- Closes the front of a smoke-extraction box below a cutting bed.
- Stands on a frame rail and fills the 1716 mm between two posts. Datum: lower edge, front face, middle.
- A trim strip lies on the front, held by nine M4 screws 125 mm up, at 205 mm pitch about the middle.
- A cover bar sits on top at 140 mm height. Its four M4 screws are 36 mm behind the front, at 250 and 750 mm either side of the middle.
- The box's sloping floor ends 44 mm behind the front, 137 mm up. That edge must be covered.
- Suction of about 50 Pa; occasional knocks from knees.
- Screws are turned from the front and from above; nothing can be held behind the panel. 300 a year.

Suction loads this panel with only 50 Pa × 1.714 m × 0.14 m = 12 N, so knocks and flatness decide the sheet. I choose 2 mm DC01, laser-cut, folded once and welded at its ends and along its lower edge.

The face is 140 mm high. Its top folds back 46 mm, just past the floor's edge at 44 mm, so it covers that edge and carries the cover bar. The same fold stiffens the long upper edge.

All thirteen screw points are 5.4 mm holes for M4 self-clinching nuts: nine in the face and four in the flange. The nuts sit behind the sheet and cannot turn, so nobody has to hold them.

The panel is 1714 mm long. At 1716 mm, exactly the gap between the posts, any error in the welded frame would keep it out. The end welds fill the 1 mm left on each side.

With only its ends welded, the lower edge would be too free for knees. A push of 200 N at mid-height, 70 mm below the fold, twists the bare panel by 14 N m × 1.714 m / (4 × 80 GPa × 491 mm⁴) = 0.15 rad, and its lower edge gives about 21 mm. So I weld that edge to the rail as well, from the front, with 20 mm stitches about every 200 mm. The rail then takes half the push and the fold the other 100 N. As a beam of 46 × 2 mm between the posts, the fold gives at most 100 N × (1714 mm)³ / (48 × 210 GPa × 16200 mm⁴) = 3 mm.

The part in CadQuery (millimetres):

```python
"""Apron."""

import cadquery as cq

MID_Z = 400
APRON_Z, APRON_T, APRON_FLANGE = 540, 2, 46
TRIM_H = 30
TRIM_SCREWS = [205 * k for k in range(-4, 5)]
BAR_SCREWS = (-750, -250, 250, 750)
BAR_SCREW_Y = 36
CLINCH_HOLE = {3: 4.2, 4: 5.4, 5: 6.4, 6: 8.7}  # self-clinching nuts
MEMBER_X = 858
WELD_GAP = 1  # to the post at each end; the welds fill it

# welded at its ends, and stitched to the rail along its lower edge
h = APRON_Z - MID_Z
bend = 2 * APRON_T  # outside radius; the inside radius is one thickness
apron = (
    cq.Workplane("YZ")
    .moveTo(APRON_FLANGE, h)
    .lineTo(bend, h)
    .tangentArcPoint((0, h - bend), relative=False)
    .lineTo(0, 0)
    .lineTo(APRON_T, 0)
    .lineTo(APRON_T, h - bend)
    .tangentArcPoint((bend, h - APRON_T), relative=False)
    .lineTo(APRON_FLANGE, h - APRON_T)
    .close()
    .extrude(MEMBER_X - WELD_GAP, both=True)
)

trim_holes = (
    cq.Workplane("XZ")
    .pushPoints([(x, h - TRIM_H / 2) for x in TRIM_SCREWS])
    .circle(CLINCH_HOLE[4] / 2)
    .extrude(-APRON_T)
)
bar_holes = (
    cq.Workplane("XY", origin=(0, 0, h))
    .pushPoints([(x, BAR_SCREW_Y) for x in BAR_SCREWS])
    .circle(CLINCH_HOLE[4] / 2)
    .extrude(-APRON_T)
)

result = apron.cut(trim_holes).cut(bar_holes)
```
